- A pallet shuttle's deck has a loose hatch of 3 mm steel sheet over the battery. This part runs across beneath it, keeps its trough shape, and helps it find its opening. Two per hatch, 300 a year.
- Datum: the hatch's middle; heights are from the rail's running ledge.
- Hatch underside: level at 94.2 mm out to 104.3 mm from the middle, then rising at 10° to 108.2 mm at 184.0 mm.
- Opening: the fixed deck's edges are 184.5 mm from the middle on both sides.
- Staff lower the hatch by hand, and may set it down up to 10 mm off to one side.
- The ribs stand 228 mm from the middle, one toward each end of the shuttle. Things below them reach up to 41 mm; the battery, between the two, reaches 83 mm.
- It carries no pallet load. Drips and dust.

Staff who put the hatch down 10 mm off need a lead-in, so each end of the rib starts with a ramp, 11 mm inward over 12 mm of height. The hatch slides sideways along it as it sinks. Above the ramps the rib is 368 mm long, which leaves about 0.5 mm to the opening on each side.

The top edge follows the hatch's underside, so it can be welded along the trough and hold both creases at their angle. The lower edge is straight, at height 72, clear of what lies below. That makes the rib 22 mm deep in the middle and 36 mm at the ends.

It is cut flat by laser from 3.04 mm S235, near the hatch's own thickness, so the two weld evenly. It needs no fold, because it stands on edge. Powder coating follows together with the hatch.

The model, in FreeCAD:

```python
"""Hatch rib. Stiffens the hatch; its ramped ends lead it in between the fixed deck's edges.

Drawn lying flat: x runs across from the hatch's middle, y is the height above the rail's running ledge, z the thickness.
"""

import FreeCAD as App
import Part
from FreeCAD import Vector
from math import atan2, cos, radians, sin, tan

DECK_T = 3.04
DECK_Z = 128
FOLD_X, SEAM_X, SLOPES = (422, 218, 104), 184, (3, 10)
FOLD_Z = (DECK_Z, DECK_Z - (FOLD_X[0] - FOLD_X[1]) * tan(radians(SLOPES[0])))
DIP_Z = FOLD_Z[1] - (FOLD_X[1] - FOLD_X[2]) * tan(radians(SLOPES[1]))
RIB_FOOT = 72
HATCH_LEAD = (11, 12)


def top_z(x):
    """Height of the deck's top, deck down."""
    if abs(x) >= FOLD_X[1]:
        return min(DECK_Z, FOLD_Z[1] + (abs(x) - FOLD_X[1]) * tan(radians(SLOPES[0])))
    return max(DIP_Z, FOLD_Z[1] - (FOLD_X[1] - abs(x)) * tan(radians(SLOPES[1])))


def under(x):
    """The point of the deck's underside that lies a thickness behind the top at x."""
    slopes = [atan2(top_z(x + e) - top_z(x), e) if e > 0 else atan2(top_z(x) - top_z(x + e), -e) for e in (-1, 1)]
    mean, half = sum(slopes) / 2, (slopes[1] - slopes[0]) / 2
    return x + DECK_T * sin(mean) / cos(half), top_z(x) - DECK_T * cos(mean) / cos(half)


HATCH_X = SEAM_X - 0.5

outer, (run, drop) = under(HATCH_X), HATCH_LEAD
half = [(outer[0] - run, RIB_FOOT), (outer[0], RIB_FOOT + drop), outer, under(FOLD_X[2])]
outline = half + [(-x, z) for x, z in reversed(half)]
profile = Part.makePolygon([Vector(x, z, 0) for x, z in outline + outline[:1]])

result = Part.Face(profile).extrude(Vector(0, 0, DECK_T))
Part.show(result)
```
